Behind a camera-gimbal motor sits a round circuit board in an open housing. This part closes it.

Measured from the housing's open face and its axis:

- Housing: 77 mm outside diameter, with a wall 1.5 mm thick over most of its edge.
- Four M2.5 threads at (±14.8, ±31.7), in round lugs 6 mm across that stand in from the wall.
- The board is 62 mm across and lies below the face. Its leads rise about 4 mm above the face.
- The cap comes off for service, and screw heads must not stand proud, as cables and fingers pass.
- The gimbal swings it about, so every gram counts.
- Outdoor dust, handling knocks; 600 a year.

A round lid for a round housing is quickest on the lathe, and at 600 a year it needs no tool of its own. It is turned from 6061, which stands knocks with a roof only 1.2 mm thick.

The inside is 6.3 mm high and 64 mm across, so it clears leads and board. Where the cap meets the housing, its rim is milled out 3.3 mm deep to the outline of the space below. What remains is a 1.5 mm edge that matches the housing's wall, and four lugs that stand on the housing's own.

At each screw a notch is milled in from the side, down to 4 mm. An M2.5 cap head is 2.5 mm high, so it ends at 6.5 mm, 1 mm below the top, with its outer edge about level with the taper. Above 3.5 mm the outside tapers from 77 to 73 mm.

CAD program (CadQuery, mm):

```python
"""Drive cap."""

from math import atan2, cos, degrees, radians, sin
import cadquery as cq


def polar(radius, angle, centre=(0, 0)):
    return centre[0] + radius * cos(radians(angle)), centre[1] + radius * sin(radians(angle))


def four(x, y):
    return [(x, y), (-x, y), (-x, -y), (x, -y)]


CLEAR = {2: 2.4, 2.5: 2.9, 3: 3.4, 4: 4.5}
DRIVE_D = 77
CAP_SCREWS = four(*polar(35, 65))
DRIVE_WALL = 1.5
DRIVE_CAP_ROWS = [(32, 0), (38, 0), (38.5, 0.5), (38.5, 3.5), (36.5, 7.5), (0, 7.5), (0, 6.3), (32, 6.3)]


def drive_bay(height, wall=DRIVE_WALL):
    """The room for the driver board, between the lugs of the cap's screws."""
    bay = cq.Workplane("XY").circle(DRIVE_D / 2 - wall).extrude(height)
    for x, y in CAP_SCREWS:
        lug = (
            cq.Workplane("XY", origin=(x, y, 0))
            .transformed(rotate=(0, 0, degrees(atan2(y, x))))
            .circle(3)
            .extrude(height)
        )
        bay = bay.cut(lug)
    # the corners where the lugs meet the wall
    return bay.edges("|Z").filter(lambda e: abs(e.Center().y) > 1).fillet(3.3)


cap = cq.Workplane("XZ").polyline(DRIVE_CAP_ROWS).close().revolve(360, (0, 0, 0), (0, 1, 0))
cap = cap.cut(drive_bay(3.3))
cap = cap.cut(cq.Workplane("XY").pushPoints(CAP_SCREWS).circle(CLEAR[2.5] / 2).extrude(4))
for x, y in CAP_SCREWS:
    slot = (
        cq.Workplane("XY", origin=(x * 1.1, y * 1.1, 4))
        .slot2D(12, 5, degrees(atan2(y, x)))
        .extrude(4)
    )
    cap = cap.cut(slot)

result = cap
```
